One side of a robot's wrist runs in a preloaded crossed roller bearing. This part joins the bearing's inner ring to the wrist body and leaves a way through the middle for two 6 mm leads.

Heights count from the wrist's face. The wrist has a bore of 54 H7 and six M4 threads on a circle of 64. A loose spacer, bored 80.1, fills the height from 0 to 16.2. The bearing, 80 × 96 × 8, sits on top of it, up to 24.2. Its inner ring may be touched out to 84 across, and a fixed cap round it has a bore of 91.

The screws pull with about 30 kN in all, and this must squeeze the inner ring firmly against the spacer. The leads' clip needs an M5 thread, 30 from the axis. 300 a year.

The clamping force has to go through the bearing, not past it. So the ring hangs from its rim: the web with the screws stops 0.2 short of the wrist's face, and the rim, 84 across, pulls the inner ring down onto the spacer.

It is turned from C45 bar, and the 80 seat is ground, because it centres the bearing. A spigot of 53.96 reaches 6 into the wrist's bore.

Between web and rim runs a tube with a wall of 3.5. It carries 30 kN at 36 MPa. The web is 8.8 thick, since the screws pull about 6 mm inside the tube; that bends it with some 63 MPa.

The middle is open at 48 for the leads, with its upper edge chamfered, and widens to 73 above the web, so a key reaches the screws. The M5 thread for the clip goes through the web between two of them. The rim clears the cap by 3.5.

The part in build123d (millimetres):

```python
"""Support ring."""

import math
from typing import NamedTuple
from build123d import *

LEAD_IN = 0.6
PLAY, WIDE_PLAY = 0.04, 0.12  # how much smaller a spigot is than its seat: up to 100 across, and above
PITCH = {3: 0.5, 4: 0.7, 5: 0.8, 6: 1, 8: 1.25, 10: 1.5, 12: 1.75, 14: 2, 16: 2}
CLEAR = {3: 3.4, 4: 4.5, 5: 5.5, 6: 6.6, 8: 9, 10: 11, 12: 13.5, 14: 15.5}


class Seat(NamedTuple):
    """A round machined face or bore, cut down to its floor."""
    name: str
    floor: Plane
    d: float
    height: float
    cored: float = 0  # the hole that is there before the cut
    fit: bool = False  # H7, with a lead-in at its mouth
    spigot: float = 0  # what is left standing in the middle


class Flat(NamedTuple):
    """A machined face or pocket within corners (x, y, radius)."""
    name: str
    floor: Plane
    corners: list
    height: float


class Bow(NamedTuple):
    """A milled slot along an arc about its floor's origin."""
    name: str
    floor: Plane
    radius: float
    middle: float
    sweep: float
    width: float
    height: float


class Holes(NamedTuple):
    """Like holes, down from a face; a counterbore rises from that face."""
    name: str
    face: Plane
    at: list
    d: float
    depth: float
    pitch: float = 0  # of a tapped hole
    pilot: float = 0  # the tapping drill's depth
    counterbore: tuple = ()  # diameter, height
    reamed: bool = False


def tapped(name, face, at, size, depth, pitch=0):
    pitch = pitch or PITCH[size]
    return Holes(name, face, at, size, depth, pitch, depth + math.ceil(2.5 * pitch))


def spigot_for(seat):
    return seat - (PLAY if seat <= 100 else WIDE_PLAY)


def tapping_drill(holes):
    return round(holes.d - holes.pitch, 1)


def passing(name, face, at, size, depth, counterbore=()):
    return Holes(name, face, at, CLEAR[size], depth, counterbore=counterbore)


def level(z, way=1, at=(0, 0)):
    return Plane((*at, z), x_dir=(1, 0, 0), z_dir=(0, 0, way))


def side(y, way, at=(0, 0)):
    return Plane((at[0], y, at[1]), x_dir=(1, 0, 0), z_dir=(0, way, 0))


def polar(radius, angle):
    return radius * math.cos(math.radians(angle)), radius * math.sin(math.radians(angle))


def bolt_circle(d, count, start=0):
    return [polar(d / 2, start + 360 * k / count) for k in range(count)]


def outline(corners, plane=Plane.XY):
    """A face within corners (x, y) or (x, y, radius)."""
    points, edges, last, first = [Vector(c[0], c[1]) for c in corners], [], None, None
    for k, corner in enumerate(corners):
        tip, radius = points[k], corner[2] if len(corner) > 2 else 0
        back, ahead = (points[k - 1] - tip).normalized(), (points[(k + 1) % len(points)] - tip).normalized()
        half = math.acos(back.dot(ahead)) / 2
        start, stop = tip + back * (radius / math.tan(half)), tip + ahead * (radius / math.tan(half))
        if last is None:
            first = start
        elif (start - last).length > 1e-6:
            edges.append(Edge.make_line(last, start))
        if radius:
            edges.append(Edge.make_three_point_arc(start, tip + (back + ahead).normalized() * (radius / math.sin(half) - radius), stop))
        last = stop
    if (first - last).length > 1e-6:
        edges.append(Edge.make_line(last, first))
    face = Face(Wire(edges))
    return plane * (face if face.normal_at().Z > 0 else -face)


def turned(profile, plane=Plane.XY):
    """A body of revolution about the plane's normal, from corners (radius, height)."""
    return plane * Solid.revolve(outline(profile, Plane.XZ), 360, Axis.Z)


def bow_face(f, width):
    with BuildSketch() as slot:
        with BuildLine(mode=Mode.PRIVATE) as path:
            CenterArc((0, 0), f.radius, f.middle - f.sweep / 2, f.sweep)
        SlotArc(path.wire(), width)
    return f.floor * slot.face()


def cutters(f):
    """What a seat, a flat, a bow or a group of holes takes away."""
    if isinstance(f, Bow):
        return [Solid.extrude(bow_face(f, f.width), f.floor.z_dir * f.height)]
    if isinstance(f, Flat):
        return [Solid.extrude(outline(f.corners, f.floor), f.floor.z_dir * f.height)]
    if isinstance(f, Seat):
        r, inner = f.d / 2, f.spigot / 2
        mouth = [(r, f.height - LEAD_IN), (r + LEAD_IN, f.height)] if f.fit else [(r, f.height)]
        return [turned([(inner, 0), (r, 0), *mouth, (inner, f.height)], f.floor)]
    top = [(0, f.counterbore[1]), (f.counterbore[0] / 2, f.counterbore[1]), (f.counterbore[0] / 2, 0)] if f.counterbore else [(0, 0)]
    tip = [(tapping_drill(f) / 2, -f.depth), (tapping_drill(f) / 2, -f.pilot), (0, -f.pilot)] if f.pitch else [(0, -f.depth)]
    hole = turned([*top, (f.d / 2, 0), (f.d / 2, -f.depth), *tip])
    return [place * hole for place in places(f)]


def machine(*features):
    """Cuts the seats and flats, then the holes, into the part that is being built."""
    for holes in (False, True):
        if cuts := [cut for f in features if isinstance(f, Holes) == holes for cut in cutters(f)]:
            add(cuts, mode=Mode.SUBTRACT)


def places(holes, frame=Location(), lift=0):
    """Where each hole of a group lies, or the head of its screw."""
    return [frame * holes.face.location * Pos(x, y, lift) for x, y in holes.at]


class Clip(NamedTuple):
    d: float
    wall: float
    reach: float
    width: float
    foot: float
    screw: int


FOREARM_HALF_WIDTH = 77
BEARING = (80, 96, 8)
BEARING_SHOULDERS = (84, 91)
NIP = 0.2
BEARING_Y = FOREARM_HALF_WIDTH + NIP - BEARING[2]
LEAD_CLIP = Clip(12, 2.3, 13.5, 12, 1.8, 5)
WRIST_HALF = 53
WRIST_WINDOW = 54
SUPPORT_THREADS = tapped("Support ring", side(WRIST_HALF, 1), bolt_circle(64, 6, 30), 4, 13)
SUPPORT_LIP, SUPPORT_WEB, SUPPORT_BORES, SUPPORT_LENGTH = 6, 9, (48, 73), 28
SPACER_LENGTH = BEARING_Y - WRIST_HALF
SUPPORT_SCREWS = passing("Ring screws", level(SUPPORT_WEB), SUPPORT_THREADS.at, 4, SUPPORT_WEB - NIP)
WRIST_CLIP_THREAD = tapped("Lead clip", level(SUPPORT_WEB), [(-30, 0)], LEAD_CLIP.screw, SUPPORT_WEB - NIP)


def support_ring_profile():
    small, large = (d / 2 for d in SUPPORT_BORES)
    lip, seat, rim, shoulder, c = spigot_for(WRIST_WINDOW) / 2, BEARING[0] / 2, BEARING_SHOULDERS[0] / 2, SPACER_LENGTH + BEARING[2], LEAD_IN
    return [(small + c, -SUPPORT_LIP), (lip - c, -SUPPORT_LIP), (lip, c - SUPPORT_LIP), (lip, NIP), (seat - c, NIP), (seat, NIP + c), (seat, shoulder), (rim, shoulder), (rim, SUPPORT_LENGTH - c),
            (rim - c, SUPPORT_LENGTH), (large + 1.5, SUPPORT_LENGTH), (large, SUPPORT_LENGTH - 1.5), (large, SUPPORT_WEB), (small + 1.5, SUPPORT_WEB), (small, SUPPORT_WEB - 1.5), (small, c - SUPPORT_LIP)]


with BuildPart() as ring:
    add(turned(support_ring_profile()))
    machine(SUPPORT_SCREWS, WRIST_CLIP_THREAD)

result = ring.part
```
